This is the metal core of a knee brace's outer thigh strut. Heights are from the knee axis; x is from the bar's centreline, with the axis at x = 19 mm.

- Hinge plates: three 4 mm countersunk rivets at (−8, 27), (9, 36) and (0, 52).
- A 3 mm lock pin passes through and moves from (−5.5, 42.4) to (−3.9, 39.7).
- A stop swings below: stay 25 mm from the axis.
- Cuff and sheath: 4 mm rivets at x = ±7, heights 61, 125 and 254.
- Sheath channel: 30.3 mm wide, 3 mm deep, closed at 261.8.
- A sprung button locks at six heights, 177 to 240.5, 12.7 apart. Its 8.3 mm shoulder enters 2.4 mm deep; pressed, only its 5 mm neck remains.
- The fitter reads the setting through a window 23 mm wide.
- Loads: 15 N m in the bar's plane, 200 N along it.
- Sweat; 2,000 a year.

The bar must be stiff in its own plane, thin, and full of holes: a laser job in 3 mm aluminium 6061-T6, with the three rivet countersinks cut afterwards, then anodised against sweat.

It is 30 mm wide, with 0.3 mm of play in the channel. At a row of rivet holes the section modulus is 365 mm³, so 15 N m gives 41 MPa, far below yield. That leaves room for two lightening windows, 10 mm wide, between the rivet rows and the button's slot.

The slot is 5.4 mm wide, which passes the neck but not the shoulder. Six scallops of 8.6 mm take the shoulder, with lands about 6 mm long between them. At worst, the shoulder bears only on the ends of these lands, beside the slot: at 200 N, 200 / (2.9 × 2.4) = 29 MPa.

Long and short marks, engraved 0.3 mm deep beside the scallops, show the setting. The knee end is cut at a slant to clear the stop, and a slot there frees the lock pin.

CAD program (CadQuery, mm):

```python
"""Thigh bar. Runs on past the lock pin, as far as the stop lets it."""

import math
import cadquery as cq

THIGH_X = -19
PLAY = 0.2
PLATE_WAIST = 30
PLATE_FOOT = 20
PLATE_RIVETS = [(-27, 27), (-10, 36), (-19, 52)]  # through thigh bar, side plates and spacer
LOCK_AT, LOCK_R, LOCK_TRAVEL = -30, 49, 3.2
LOCK_PIN_D = 3
TICK_DEPTH = 0.3
BAR_W, BAR_T = 30, 3
PITCH, SLOT_W, SCALLOP_D = 12.7, 5.4, 8.6
THIGH_BUTTON, THIGH_STEPS = 177, range(0, 6)  # the button's lowest height, and its six settings
THIGH_END = 264
SHEATH_CAP = 2.2
END_RIVET, RIVET_X = 10, 7
BAR_TICK_W, BAR_TICK_X, BAR_TICK_LONG, BAR_TICK_SHORT = 0.6, 8.3, 5.4, 2.6
LIGHTENING_W = 10
THIGH_LIGHTENING = [(70, 117), (133, 164)]
LOWER_CUFF = 93
SHELL_RIVET_Z = 32
RIVET_PLAY = 0.2
LONG_RIVET_D = 4
RIVET_HOLE = LONG_RIVET_D + RIVET_PLAY
SOLID_HOLE = 4.2
SOLID_HEAD_D = 7


def sin(a): return math.sin(math.radians(a))


def cos(a): return math.cos(math.radians(a))


def dial(r, angle):
    """A place on the dial."""
    return (r * sin(angle), r * cos(angle))


def pair(x, y):
    return [(-x, y), (x, y)]


half = BAR_W / 2
tip = THIGH_END - SHEATH_CAP - PLAY
ys = [THIGH_BUTTON + k * PITCH for k in THIGH_STEPS]

# The outline; the third number rounds its corner.
knee_end = [(-half, PLATE_WAIST, 20), (2 - half, PLATE_FOOT, 3), (-2, PLATE_FOOT, 6), (half, PLATE_FOOT + 7, 3)]
corners = [*knee_end, (half, tip, 3), (-half, tip, 3)]
bar = cq.Workplane("XY").polyline([(x, y) for x, y, r in corners]).close().extrude(-BAR_T)
for x, y, r in corners:
    bar = bar.edges(cq.selectors.NearestToPointSelector((x, y, -BAR_T / 2))).fillet(r)

# The slot of the button, with a scallop at each setting
bar = (
    bar.pushPoints([(0, (ys[0] + ys[-1]) / 2)])
    .rect(SLOT_W, ys[-1] - ys[0])
    .cutBlind(-BAR_T)
    .pushPoints([(0, y) for y in ys])
    .circle(SCALLOP_D / 2)
    .cutBlind(-BAR_T)
)

# Rivet holes
rivet_ys = [THIGH_END - END_RIVET, LOWER_CUFF - SHELL_RIVET_Z, LOWER_CUFF + SHELL_RIVET_Z]
bar = (
    bar.pushPoints([place for y in rivet_ys for place in pair(RIVET_X, y)])
    .circle(RIVET_HOLE / 2)
    .cutBlind(-BAR_T)
    .pushPoints([(x - THIGH_X, y) for x, y in PLATE_RIVETS])
    .cskHole(SOLID_HOLE, SOLID_HEAD_D, 90)
)

# Lightening
for y0, y1 in THIGH_LIGHTENING:
    bar = bar.pushPoints([(0, (y0 + y1) / 2)]).slot2D(y1 - y0, LIGHTENING_W, 90).cutBlind(-BAR_T)

# The marks of the length scale
for marks, length in [(ys[::2], BAR_TICK_LONG), (ys[1::2], BAR_TICK_SHORT)]:
    bar = (
        bar.pushPoints([place for y in marks for place in pair(BAR_TICK_X, y)])
        .rect(length, BAR_TICK_W)
        .cutBlind(-TICK_DEPTH)
    )

# The way of the lock pin; the side plate's slot ends its travel.
lock_x, lock_y = dial(LOCK_R - LOCK_TRAVEL / 2, LOCK_AT)
result = (
    bar.pushPoints([(lock_x - THIGH_X, lock_y)])
    .slot2D(LOCK_TRAVEL + LOCK_PIN_D + 5 * PLAY, LOCK_PIN_D + 7 * PLAY, 90 - LOCK_AT)
    .cutBlind(-BAR_T)
)
```
